- Hangs a paver clamp on a mini excavator; the driver swaps it for the bucket several times a day, without tools.
- Boom eye and bucket link are bored for 35 mm pins.
- Datum: outer face of the clamp's bracket on the head side. The bracket is 256 mm over its two 10 mm walls. The boom eye, 130 mm wide, sits in the middle.
- Beyond the far wall come a 2 mm shim and a 6 mm washer, then a bought 8 mm linch pin whose ring snaps over the end.
- The load is 6.5 kN, with jerks.
- Mud, sand, hammer blows. The pin turns a little in its eyes.
- The same part serves both holes: 400 a year.

The boom fixes the diameter, so I check what it must bear. Each wall takes half the load, 3.3 kN, and stands about 90 mm from the middle of that half's spread in the boom eye (123 - 32.5): 295 Nm, or 71 MPa in a 35 mm pin. Ordinary steel would carry that. I still choose quenched and tempered 42CrMo4, because sand and hammer blows would soon score and burr a soft pin.

It is turned to 34.92 mm, so it slides in by hand. A head 45 mm across and 5 mm thick stops it at the bracket. The 8.2 mm cross hole is centred 268.4 mm from the head, which leaves 0.4 mm of float after shim and washer. Another 11 mm of pin lies beyond the hole's centre for the linch pin's ring to snap over.

The tip has a 2 mm chamfer, to find the holes. Phosphate and oil suit the sliding surface, where zinc would rub off.

CAD program (CadQuery, mm):

```python
"""Boom pin."""

import cadquery as cq

HEAVY = 10
PIN_PLAY = 0.08
HANGER_GAP = 236
BOOM_PIN_D = 35
BOOM_GRIP = HANGER_GAP + 2 * HEAVY
LINCH_D, LINCH_HOLE, BIG_HEAD_H, BIG_HEAD_OVER, BIG_TAIL, BIG_CHAMFERS = 8, 8.2, 5, 10, 11, (2, 1)
BOOM_WASHER_T = 6
LINCH_FLOAT = 0.4
BOOM_SHIM_T = 2  # chosen from 0 to 4 to suit the welded hanger's width
BOOM_LINCH_AT = BOOM_GRIP + BOOM_SHIM_T + BOOM_WASHER_T + LINCH_FLOAT + LINCH_D / 2

d = BOOM_PIN_D
linch_at = BOOM_LINCH_AT

pin = (
    cq.Workplane("XY")
    .circle((d + BIG_HEAD_OVER) / 2)
    .extrude(BIG_HEAD_H)
    .faces("<Z")
    .workplane()
    .circle((d - PIN_PLAY) / 2)
    .extrude(linch_at + BIG_TAIL)
    .faces("<Z")
    .edges()
    .chamfer(BIG_CHAMFERS[0])
    .faces(">Z")
    .edges()
    .chamfer(BIG_CHAMFERS[1])
)
linch_hole = (
    cq.Workplane("YZ")
    .center(0, -linch_at)
    .circle(LINCH_HOLE / 2)
    .extrude(d, both=True)
)

result = pin.cut(linch_hole)
```
